This part holds a heat sink down on a processor with 20 to 50 N in total, in a server, and 50,000 are needed a year. Take the processor's centre and the board's top as datum. The top of the sink's base is 4.5 mm up. Two ribs on it form a groove 1.55 mm wide and 2.2 mm deep along y = 0, and slots 8 mm wide lead out from it at x = 23.8 toward +y and at x = −23.8 toward −y. Each slot meets the groove through a gap in the rib, 4 mm wide and centred at x = 22.55 or x = −22.55. Beyond the sink, at (23.8, 16.7) and (−23.8, −16.7), two fixed wire arches stand on the board. Each is 4.28 mm wide inside, spans along x, and has its underside 7.7 mm up. The part has to catch under both and stay there.

The groove and the two opposite slots suit one bent wire: a straight run with an arm at each end. Pressing the arms down twists the run, so its whole 47.6 mm length works as the spring.

The wire is 1.3 mm stainless spring steel 301, CNC-bent and passivated. The shape drawn is the clamped one; the bender sets each arm 13 degrees higher from its knee. Rigid arms would give 15 N at each hook. Their own bending lowers that to about 12 N, so the sink gets 24 N. At the knee, 12 x 13.1 = 157 N·mm makes 730 MPa, which hard-drawn spring wire carries elastically.

Each arm climbs from its knee, 3.6 mm off the centreline, then dips at 45 degrees into a hook of 2 mm radius. The hook runs under the arch and curls up beyond it, so it can't slide back out. The other bends have a 2.6 mm radius, twice the wire.

CAD program (CadQuery, mm):

```python
"""Z clip. The origin is on the centreline of the straight run, 5.05 mm above the board's top."""

from math import cos, radians, sin
import cadquery as cq

CHIP_H = 1.8
PAD_T = 0.5
SINK_Z = CHIP_H + PAD_T
BASE_T = 2.2
WIRE_D, CLIP_X, CLIP_Y = 1.3, 23.8, 16.7
CLIP_PRESS = 0.1  # the wire is drawn into the sink and the loops that it presses on
CLIP_Z = SINK_Z + BASE_T + WIRE_D / 2 - CLIP_PRESS
KNEE_Y, BEND_R, DIP, DIP_L, HOOK_R = 3.6, 2.6, 45, 2.9, 2
CURL, TIP_L = 120, 0.3
LOOP_D = 0.8
LOOP_TOP = 8.1
HOOK_Z = LOOP_TOP - (LOOP_D + WIRE_D) / 2 + CLIP_PRESS


def clip_path():
    """From tip to tip: hook, arm, torsion run, arm, hook."""
    down = cq.Vector(0, cos(radians(DIP)), -sin(radians(DIP)))
    entry = cq.Vector(CLIP_X, CLIP_Y + HOOK_R * down.z, HOOK_Z - CLIP_Z + HOOK_R * (1 - down.y))
    center = entry + cq.Vector(0, -down.z, down.y) * HOOK_R

    def on_curl(turn):
        a = radians(turn - DIP)
        return center + cq.Vector(0, sin(a), -cos(a)) * HOOK_R

    def half_turn(p):
        return cq.Vector(-p.x, -p.y, p.z)

    end = radians(CURL - DIP)
    middle, curled = on_curl(CURL / 2), on_curl(CURL)
    tip = curled + cq.Vector(0, cos(end), sin(end)) * TIP_L

    arm = [cq.Vector(CLIP_X, 0, 0), cq.Vector(CLIP_X, KNEE_Y, 0), entry - down * DIP_L, entry]
    arms = cq.Wire.makePolygon([half_turn(p) for p in arm[::-1]] + arm).fillet(BEND_R)
    return cq.Wire.assembleEdges(
        [
            cq.Edge.makeLine(half_turn(tip), half_turn(curled)),
            cq.Edge.makeThreePointArc(half_turn(curled), half_turn(middle), half_turn(entry)),
            *arms.Edges(),
            cq.Edge.makeThreePointArc(entry, middle, curled),
            cq.Edge.makeLine(curled, tip),
        ]
    )


path = clip_path()
d = WIRE_D

result = (
    cq.Workplane(cq.Plane(origin=path.startPoint(), normal=path.tangentAt(0)))
    .circle(d / 2)
    .sweep(path, transition="transformed")
)
```
